- Job: takes up the side play of a cross slide that carries an upright cutter.
- Datum: the slide's centre line, at bed level, on the front face of the machine's apron.
- Slide: cast iron; its flank starts 64 mm from the centre line and leans outward at 60° to the bed over 30 mm of depth.
- Body: the facing flank is parallel, 8.04 mm farther out, and 355 mm long from the apron's face.
- Oil hole: 4 mm, straight down from the bed, 83 mm from the centre line on the gib's side and 38 mm behind the apron's face; it opens in the body's flank about 19 mm down.
- Running clearance wanted: about 0.04 mm.
- The slide moves up to 130 mm along the way and must not carry the gib with it.
- At its innermost setting, a plate on the slide comes within 10 mm of the apron's face.
- Load: 500 N sideways from a knot; oiled by hand, wood dust about.
- Needed: 720 a year.

Dust and hand oiling call for a plain strip that can be ground to fit each slide. Cast iron runs well on the slide's iron and holds oil, so I mill the gib from iron bar and grind it.

The section is a parallelogram, 8 mm wide and 30 mm deep, leaning at 60° with the flanks. It takes up the 8.04 mm gap and leaves 0.04 mm to run. At 355 mm it fills the whole way. The 500 N spreads over about 12,000 mm² of flank, roughly 0.04 MPa, so wear is slow as long as the flank is oiled.

Without a way through the gib it would stay dry: the oil hole ends against the gib's back, with 6.9 mm of iron between it and the running face. So I drill a 4 mm hole through the strip, square to its flanks, starting on the back 38 mm behind the apron's face and 19 mm below the bed.

Friction tries to drag the gib both ways. A head at the front stops it: inward it bears on the apron, outward one M6 screw holds it. The head extends 32 mm outward at the top, to give the screw room beside the way.

The approaching plate decides its thickness. The head is 5 mm, and a button screw adds 3.3 mm, which leaves 1.7 mm of the 10 mm.

The model, in CadQuery:

```python
"""Slide gib. Ground to fit; its head is screwed to the apron."""

import math
import cadquery as cq

CLEARANCE = {3: 3.4, 4: 4.5, 5: 5.5, 6: 6.6, 8: 9, 10: 11, 12: 13.5, 16: 17.5}
PLAY = 0.04  # running clearance between gib and slide

REAR_Y = 225
DOVETAIL = math.tan(math.radians(30))  # flanks at 60 degrees
GIB_T = 8
APRON_Y = -130
SLIDE_TOP_W = 128
SLIDE_H = 30
GIB_SCREW_D = 6
GIB_SCREW_GRIP = 5
GIB_SCREW_X, GIB_SCREW_Z = -SLIDE_TOP_W / 2 - 23, -10
OIL_HOLE_D = 4
OIL_HOLE_X, OIL_HOLE_Y = -83, 38  # where the body's oil hole meets the gib's back

x, flare = -SLIDE_TOP_W / 2 - PLAY, SLIDE_H * DOVETAIL

gib = (
    cq.Workplane("XZ")
    .polyline([(x, 0), (x - GIB_T, 0), (x - GIB_T - flare, -SLIDE_H), (x - flare, -SLIDE_H)])
    .close()
    .extrude(-(REAR_Y - APRON_Y))
)
head = (
    cq.Workplane("XZ")
    .polyline([(x, 0), (x - 32, 0), (x - 32, -SLIDE_H), (x - flare, -SLIDE_H)])
    .close()
    .moveTo(GIB_SCREW_X, GIB_SCREW_Z)
    .circle(CLEARANCE[GIB_SCREW_D] / 2)
    .extrude(GIB_SCREW_GRIP)
)

# Leads the oil through to the running face, square to the flanks
oil_hole = (
    cq.Workplane(cq.Plane(origin=(OIL_HOLE_X, OIL_HOLE_Y, (OIL_HOLE_X - x + GIB_T) / DOVETAIL), xDir=(0, 1, 0), normal=(1, 0, -DOVETAIL)))
    .circle(OIL_HOLE_D / 2)
    .extrude(GIB_T, both=True)
)

result = gib.union(head).cut(oil_hole)
```
